The electrical bay of a marking station needs a door in an opening 380 mm wide and 735 mm high, flush with the 40 mm members round it. From the opening's middle, two bought hinges have their pins 192 mm to the right and 6 mm in front of the face, at heights -318.5 and +301.5; their leaves meet the door at x 174, ±16 mm about those heights. A magnetic catch of 40 N waits at the left edge, 135 mm up, and leaves a space 6 mm wide and 16 mm deep beside the post. The door carries a switch tray, 285 by 66 mm outside and 30 mm deep, centred at x 2, y 280, and a flush pull that needs a 35 by 99 mm opening. The tray holds the 230 V main switch, so the door also takes an earth wire, on an M4 weld stud on its inner face at x 130, y 160. It swings 110 degrees and must keep fingers out. Sixty are made a year.

A magnet has to hold the door, so it is steel: 1.2 mm DC01, laser-cut and folded. The leaf measures 376 by 731 mm, which leaves 2 mm all round, too little for a finger.

Flat sheet of this size would drum and twist when a switch is pressed. Four flanges, 15 mm deep, stiffen it, and the one on the left still fits the 16 mm space beside the catch. The flanges stop short of the corners, so they fold without tearing.

Sheet this thin cannot hold a thread. The four hinge points are 6.4 mm holes for M5 clinch nuts. The switch window is 283 by 64 mm, slightly smaller than the tray's outside, so the tray can be welded on behind it. The pull's opening lies 116 mm left of the middle, at half height, well away from the hinges. Powder coating follows welding, so that the welds are covered too. The earth stud, which is welded on without a hole and not drawn here, is masked with its flange: powder under the lug would leave the door unearthed.

CAD program (OpenSCAD, mm):

```openscad
// Front door.

$fn = 96;
eps = 0.01;

CLINCH_5 = 6.4;  // holes for clinch nuts
PROFILE = 40;
WIDTH = 880;
FRAME_H = 815;
CASTER_H = 102;
CASTER_PLATE_T = 15;
FRAME_Z = CASTER_H + CASTER_PLATE_T;
HALF = PROFILE / 2;
CROSS_L = WIDTH - 2 * PROFILE;
BAY_W = (CROSS_L - PROFILE) / 2;
BAY_H = FRAME_H - 2 * PROFILE;
BAY_FLOOR = FRAME_Z + PROFILE;
BAY_Z = BAY_FLOOR + BAY_H / 2;
SKIN = 1.2;
GAP = 2;
DOOR_FLANGE = 15;
HINGE_HOLE_X = 18;
HINGE_HOLE_Z = 16;
FRONT_HINGE_Z = [206, 826];
PULL_CUT = [35, 99];
PULL_IN = 74;
RECESS_W = 283;
RECESS_H = 64;
RECESS_AT = [2, 280];

// A rectangle with its two upper corners rounded.
module arch(w, top, bottom, r) {
    hull() {
        for (side = [-1, 1])
            translate([side * (w / 2 - r), top - r]) circle(r);
        translate([-w / 2, bottom]) square([w, r]);
    }
}

// The section of a sheet with both edges folded down, bent to an inside radius of one thickness.
module folded(w, t, deep) {
    difference() {
        arch(w, 0, -deep, 2 * t);
        arch(w - 2 * t, -t, -deep - eps, t);
    }
}

// A sheet with its outer face on z = 0 and four flanges folded down, the corners relieved.
module tray(w, h, t, side, end) {
    rotate([90, 0, 0])
        linear_extrude(h - 5 * t, center = true) folded(w, t, side);
    rotate([90, 0, 90])
        linear_extrude(w - 5 * t, center = true) folded(h, t, end);
}

// An opening with round corners, cut through the skin.
module window(size, r) {
    translate([0, 0, -SKIN - eps])
        linear_extrude(SKIN + 2 * eps)
            offset(r) square([size[0] - 2 * r, size[1] - 2 * r], center = true);
}

module door(opening, hinge_side, hinge_z, pull_in) {
    hinge_x = hinge_side * (opening / 2 + HALF - 2 * HINGE_HOLE_X);
    difference() {
        tray(opening - 2 * GAP, BAY_H - 2 * GAP, SKIN, DOOR_FLANGE, DOOR_FLANGE);
        for (z = hinge_z, dz = [-HINGE_HOLE_Z, HINGE_HOLE_Z])
            translate([hinge_x, z - BAY_Z + dz, -SKIN - eps])
                cylinder(d = CLINCH_5, h = SKIN + 2 * eps);
        translate([-hinge_side * (opening / 2 - pull_in), 0, 0]) window(PULL_CUT, 1);
    }
}

difference() {
    door(BAY_W, 1, FRONT_HINGE_Z, PULL_IN);
    translate(RECESS_AT) window([RECESS_W, RECESS_H], 2);
}
```
